A strut's fork turns on an 8 mm pin and must not slide along it. The part closes one of the fork's ears and lets a fitter take out the last end play from outside, then lock the setting. The ear's face is round and 26 mm across, with a 12 mm bore, chamfered 0.3 mm at its mouth; a needle bearing and the pin's flat end lie 0.5 mm below that face. Four M2.5 threads, 6.3 mm deep, are on a 17 mm circle. The bearing must not creep out, and nothing but the adjustment may touch the pin. Side thrust is about 30 N, indoors, with grease inside. Screw heads may stand proud here. The yearly number is 240.

End play is best set with a screw: an M3 thread through the centre takes a set screw that bears on the pin, with a nut outside to lock it. The cap is 3.5 mm thick, which gives that thread seven pitches, plenty for 30 N. An 8 mm set screw on the pin then reaches past the lock nut, where a key finds it.

The disc is turned from 303 stainless, which holds a small thread that is adjusted in service. Its pilot, 11.8 mm across and 0.45 mm high, centres it in the bore and ends 0.05 mm from the bearing, so the bearing can't creep. The pilot's middle is recessed to 9 mm, wider than the pin, so only the screw touches the pin.

Four 2.9 mm holes take M2.5 screws with their heads on top. The outside is 25 mm, just within the ear. The cap has no holes to pull it off by. Two plain 2 mm holes on a 14 mm circle would end on the ear's face, so a tool would find no hold. Their inner edges would also reach 0.3 mm over the bore's chamfer, which gives grease a way out and dirt a way in. The cap comes off without them: the nut is slackened, and the four screws are backed off two turns, so that they still keep the cap from turning. One turn of the set screw against the pin then lifts it 0.5 mm, and its 0.45 mm pilot is out of the bore.

CAD program (OpenSCAD, mm):

```openscad
// Lower preload cap.

$fn = 96;

SCREW_CLEAR = 2.9;  // M2.5, ISO 273 medium
NEEDLE_BEARING_OD = 12;  // outside diameter, once pressed in
CAP_PCD = 17;
CAP_PILOT = 0.45;
CAP_T = 3.5;
LOWER_CAP_D = 25;
CAP_CHAMFER = 0.4;
CAP_HOLES = 4;
CAP_RECESS = 9;
PRELOAD_HOLE_D = 3;
eps = 0.01;

module cap_outline(d, t) {
    pilot_r = (NEEDLE_BEARING_OD - 0.2) / 2;
    polygon([
        [0, -CAP_PILOT],
        [pilot_r, -CAP_PILOT],
        [pilot_r, 0],
        [d / 2, 0],
        [d / 2, t - CAP_CHAMFER],
        [d / 2 - CAP_CHAMFER, t],
        [0, t]
    ]);
}

// A hole right through the plate.
module drilled(d) {
    translate([0, 0, -eps])
        cylinder(d = d, h = CAP_T + 2 * eps);
}

difference() {
    rotate_extrude()
        cap_outline(LOWER_CAP_D, CAP_T);

    for (k = [0 : CAP_HOLES - 1])
        rotate([0, 0, 360 * k / CAP_HOLES])
            translate([CAP_PCD / 2, 0, 0])
                drilled(SCREW_CLEAR);

    drilled(PRELOAD_HOLE_D);

    // only the screw bears on the pin
    translate([0, 0, -CAP_PILOT - eps])
        cylinder(d = CAP_RECESS, h = CAP_PILOT + eps);
}
```
